A drone's cabin has a bevelled rim on each side, between its tubular hoop and the door's flat surround. This part is one lower quarter of that rim, from the cabin's middle to one end and up to 1,300 mm above ground; 48 a year.

The hoop's outer face is 479 mm from the cabin's centre plane. The outline there has its foot at 468 mm above ground, its end 1,403 mm from the middle and a corner radius of 300 mm. The belly and end skins stop at 466.85 mm. The door surround's inner face is at 645 mm, and its outline has its foot at 590 mm, its end at 1,152 mm and a radius of 170 mm. The rim also carries the cabin's floor up to the roof: 1.6 kN for this quarter in a 2 g landing. Rain must stay out.

The rim has to join two outlines of different size, 166 mm apart in depth, and carry shear between them. One pressed sheet does both. A lip about 14 mm wide, 12 mm of it on the hoop, lies beside the neighbouring skins; they are 0.6 mm thick on the same hoop, so it stands 0.2 mm proud of them. From it the bevel runs out to the surround, where a 14 mm flange turns inward behind it. Lip and flange give flat land for bonding, which also seals out rain along the hoop and the surround.

The sheet is 5052-H32, 0.8 mm thick. At its upper edge the bevel is about 300 mm wide, so the direct stress is 1,600 / (300 x 0.8) = 6.7 MPa. Bending round the corner comes on top, and is shared with the hoop and the surround. The bends have an inner radius of 2.5 mm, about three times the thickness, which this alloy takes without cracking. The two cut ends stand back 0.15 mm, so adjoining quarters meet with a 0.3 mm seam. Across the bevel a bare seam would let in rain, and pass none of the 1.6 kN from sheet to sheet. So each seam takes a strap of the same sheet, 40 mm wide, bonded behind it from the hoop to the surround, and sealant in the gap. The straps are pieces of their own, asked of the cabin's designer: flat, 295 mm long at this quarter's upper edge and 198 mm at the cabin's middle, which keeps them off the bends. They are bonded in from inside, before the sill's lining and the surround go on. The bevel is flat at both cut ends, so the straps lie close. With 20 mm of the strap on each quarter, the bond at the upper edge carries 1,600 / (295 x 20) = 0.27 MPa in shear, which is little for epoxy.

The part in CadQuery (millimetres):

```python
"""Pod side lower b."""

import math
import cadquery as cq

BOND = 0.1
SHEAR_SKIN = 0.8  # the thickness of this sheet
BUTT = 0.15  # half the seam to the next quarter; a strap is bonded behind it
POD_TOP = 2070
POD_SPLIT = 1300
POD_SIDE = 479
WINDOW_X = 645
# paths: start, heading, moves; moves: a straight length, or (radius, degrees to the left)
POD = ((0, POD_TOP), 0, (100, (12000, -2.8), 50, (1800, -17.2), 50, (140, -70), 1030, (300, -90)))
WINDOW = ((0, 1918), 0, (100, (20000, -1.5), 50, (3000, -5.7), 50, (150, -82.8), 972, (170, -90)))
TUBE = 25


def sin(degrees):
    return math.sin(math.radians(degrees))


def cos(degrees):
    return math.cos(math.radians(degrees))


def tan(degrees):
    return math.tan(math.radians(degrees))


def beside(point, heading, distance):
    """The point moved to the left of the heading."""
    return (point[0] - distance * sin(heading), point[1] + distance * cos(heading))


def trace(path, offset=0.0):
    """The start of a path, then the end of each line and the middle and end of each arc, moved to its left by offset."""
    at, heading, moves = path
    stops = [(beside(at, heading, offset),)]
    for move in moves:
        if isinstance(move, tuple):
            radius, turn = move
            reach = math.copysign(radius, turn)
            centre = beside(at, heading, reach)
            stops.append(tuple(beside(centre, heading + turn * k / 2, offset - reach) for k in (1, 2)))
            heading += turn
            at = beside(centre, heading, -reach)
        else:
            at = (at[0] + move * cos(heading), at[1] + move * sin(heading))
            stops.append((beside(at, heading, offset),))
    return stops


def path_end(path, offset=0.0):
    return trace(path, offset)[-1][-1]


def loop(half, offset=0.0, x=0.0):
    """The closed, symmetric outline of the pod or its window, drawn at x."""
    start, heading, (top, *rest) = half
    whole = ((-top, start[1]), heading, (2 * top, *rest, 2 * path_end(half)[0], *rest[::-1]))
    first, *stops = trace(whole, offset)
    outline = cq.Workplane("YZ", origin=(x, 0, 0)).moveTo(*first[0])
    for stop in stops:
        outline = outline.threePointArc(*stop) if len(stop) == 2 else outline.lineTo(*stop[0])
    return outline.close()


def box(x0, x1, y0, y1, z0, z1):
    return cq.Workplane("XY").box(x1 - x0, y1 - y0, z1 - z0, centered=False).translate((x0, y0, z0))


POD_SEAM, BEVEL_FROM, BEVEL_BEND, BEVEL_FLANGE = POD_SIDE - 12, POD_SIDE + 2, 2.5, 14


def bevel(wall):
    """The pod's bevelled side as a full body, or the room in it; both run past the lip's edge."""
    setback = wall * tan(22.5)
    outlines = [
        loop(POD, -wall, POD_SIDE - TUBE).val(),
        loop(POD, -wall, BEVEL_FROM - setback).val(),
        loop(WINDOW, -setback, WINDOW_X - BOND - wall).val(),
    ]
    body = cq.Workplane(obj=cq.Solid.makeLoft(outlines, True))
    return (
        body.edges()
        .filter(lambda e: e.startPoint().x > POD_SEAM and abs(e.endPoint().x - e.startPoint().x) < BOND)
        .fillet(BEVEL_BEND + SHEAR_SKIN - wall)
    )


def pod_side(z0, z1):  # in quarters, to fit the sheet
    return (
        box(POD_SEAM + BUTT, WINDOW_X, BUTT, 1500, z0, z1)
        .cut(loop(WINDOW, -BEVEL_FLANGE).extrude(WINDOW_X + 1))
        .intersect(bevel(0))
        .cut(bevel(SHEAR_SKIN))
    )


def make_pod_side_lower_a():
    return pod_side(300, POD_SPLIT - BUTT)


part = make_pod_side_lower_a()

result = part.mirror("XZ")
```
